Please design the plate that bridges the gap in a side beam of our load-carrying exoskeleton. One lies on each flank of the beam, and a hip block swings in the gap between.

Datum: the block's swing axis; x rearward, z up.
- The beam's two tubes are 30 mm high, centred on z = 0, and end at x = -27 and +27.
- M5 screws enter both tubes at x = ±44 and ±63, z = ±8.
- The block is 51.8 mm long in x. Its swing must end on an edge at z = 20.
- A cover between the plates takes M4 bolts at x = -45, 10 and 65, z = 39, and 2.9 mm screws at (-65, 25), (±38, 26), (±16, 31) and (0, 31).

With the wearer on one leg, the front tube twists against the rear one: its screws push the plate on one flank up with 1.1 kN, and the plate on the other flank down with as much. All four plates should be the same, 40 a year.

A flat plate does the whole job: it ties the tubes over the gap, and its window is the block's stop. I cut it by laser from 3 mm 7075-T6, as the strip above the window bends and its edge takes the block's knocks.

The window is 56 mm wide, 2.1 clear of the block at each end, and its upper edge lies at z = 20. The plate rises to z = 46, which leaves a strip 26 mm deep. As the two flanks are pushed opposite ways, the tubes keep the plate's ends from tilting, and the strip bends into an S with no moment at mid-window. The front load bends it with 1,100 N x 28 mm = 31 N m at the window's corner. Over 3 x 26² / 6 = 338 mm³ that is about 90 MPa, before the 1.5 mm corner radius raises it.

The eight M5 holes are drilled to 5.1 in a jig, since these screws carry the load in shear and slack would let the beam twist. Cover holes are 4.5 and 3.4, with ordinary clearance. The top corners have a 25 mm radius. Every plate has every hole, so one cut file serves both flanks and both legs.

The part in FreeCAD (millimetres):

```python
"""Side plate."""

import FreeCAD as App
import Part
from FreeCAD import Vector

TUBE = 30
HALF = TUBE / 2
CLEAR = {3: 3.4, 4: 4.5, 5: 5.5, 6: 6.6, 8: 9}
PLATE = 3
BOLT_PLAY = 0.1
YOKE_FRONT, YOKE_REAR, YOKE_TOP, YOKE_CORNER = -77, 99, 46, 25
WINDOW_HALF, WINDOW_TOP = 27, 20
PLUG_SCREWS = (17, 36)
PLUG_SCREW_Z = 8
PLUG_HOLE = 5 + BOLT_PLAY  # a close fit, as these screws carry the pack's sideways moment in shear
CAP_BOLTS = (-45, 10, 65)
CAP_BOLT_Z = 39
CAP_SCREWS = ((-65, 25), (-38, 26), (-16, 31), (0, 31), (16, 31), (38, 26))


def plate(x0, x1, z0, z1, thickness):
    """A flat piece that stands in the x-z plane, half its thickness to each side."""
    return Part.makeBox(x1 - x0, thickness, z1 - z0, Vector(x0, -thickness / 2, z0))


def hole(x, z, diameter):
    return Part.makeCylinder(diameter / 2, PLATE, Vector(x, -PLATE / 2, z), Vector(0, 1, 0))


def corners(shape):
    """The edges that run through the plate's thickness."""
    return [e for e in shape.Edges if abs(e.CenterOfMass.y) < 1e-4]


PLUG_HOLES = [(WINDOW_HALF + x, s * PLUG_SCREW_Z) for x in PLUG_SCREWS for s in (-1, 1)]


def make_side_plate():
    """The window's upper edge is the hip block's stop."""
    side = plate(YOKE_FRONT, YOKE_REAR, -HALF, YOKE_TOP, PLATE)
    side = side.cut(plate(-WINDOW_HALF - 1, WINDOW_HALF + 1, -TUBE, WINDOW_TOP, PLATE))
    side = side.makeFillet(1.5, [e for e in corners(side) if e.CenterOfMass.z < YOKE_TOP - 1])
    side = side.makeFillet(YOKE_CORNER, [e for e in corners(side) if e.CenterOfMass.z > YOKE_TOP - 1])
    holes = [hole(s * x, z, PLUG_HOLE) for x, z in PLUG_HOLES for s in (-1, 1)]
    holes += [hole(x, CAP_BOLT_Z, CLEAR[4]) for x in CAP_BOLTS]
    holes += [hole(x, z, CLEAR[3]) for x, z in CAP_SCREWS]
    return side.cut(holes)


result = make_side_plate()
Part.show(result)
```
